In a palm-size drone each propeller is driven directly by its motor, and one slim axle joins the two. Heights are in mm from the motor's mounting face, toward the propeller.

- Bearings at 0 to 1 and 5.9 to 6.9, bore 0.992 to 1.000. The axle must slide through both at assembly.
- The rotor cap is pressed on between 7.0 and 8.9; its hole is 0.975.
- The propeller sits from 8.9 to 12.9. Its bore is 1.02 for the first 0.5, then 0.96.
- Below the face come a 0.3 washer and an E-clip DIN 6799 size 0.8, 0.2 thick, with 0.08 of end float.
- Torque up to 2.5 mN m, no-load speed 55,500 rpm, and crashes that try to bend it.
- 200,000 a year.

One plain diameter can serve every neighbour: at 0.99 mm the axle slides in the bearings with 0.002 to 0.010 mm of play, is 0.015 mm tight in the cap and 0.03 mm tight in the propeller. With no steps it can be ground centreless from end to end.

Stainless 420 hardens, so it resists bending in a crash and wear in the bearings. Blanks are cut and pointed on a header, grooved on a lathe, hardened, then ground. Torsion is only 13 MPa at 2.5 mN m.

It is 14 mm long, from −1.1 to 12.9, and fills the propeller's bore. The clip's groove is square, 0.8 mm in diameter, from −0.58 to −0.18. Its lower wall carries the clip, and its upper end lies inside the washer. About half a millimetre of shaft remains beyond it. Both ends are pointed, so that they enter bearings and bores without scraping.

CAD program (FreeCAD, mm):

```python
"""Shaft."""

import FreeCAD as App
import Part
from FreeCAD import Vector

BEARING_BORE = 1
SHAFT_D = BEARING_BORE - 0.01  # ground smooth from end to end; it slides through both bearings
SHAFT_FROM, SHAFT_TO, SHAFT_POINT = -1.1, 12.9, 0.12
WASHER_T = 0.3
END_FLOAT = 0.08
CLIP_T = 0.2
GROOVE_D = 0.8  # square groove for an E-clip DIN 6799 0.8
GROOVE_W = 0.4
GROOVE_FROM = -WASHER_T - END_FLOAT - CLIP_T
GROOVE_TO = GROOVE_FROM + GROOVE_W


def turned(points):
    """A body of revolution about z from its half section [(r, z), ...]."""
    section = [Vector(x, 0, z) for x, z in points]
    face = Part.Face(Part.makePolygon(section + section[:1]))
    return face.revolve(Vector(0, 0, 0), Vector(0, 0, 1), 360)


r, g, c = SHAFT_D / 2, GROOVE_D / 2, SHAFT_POINT

result = turned([(0, SHAFT_FROM), (r - c, SHAFT_FROM), (r, SHAFT_FROM + c), (r, GROOVE_FROM), (g, GROOVE_FROM), (g, GROOVE_TO), (r, GROOVE_TO),
               (r, SHAFT_TO - 2 * c), (r - c, SHAFT_TO), (0, SHAFT_TO)])
Part.show(result)
```
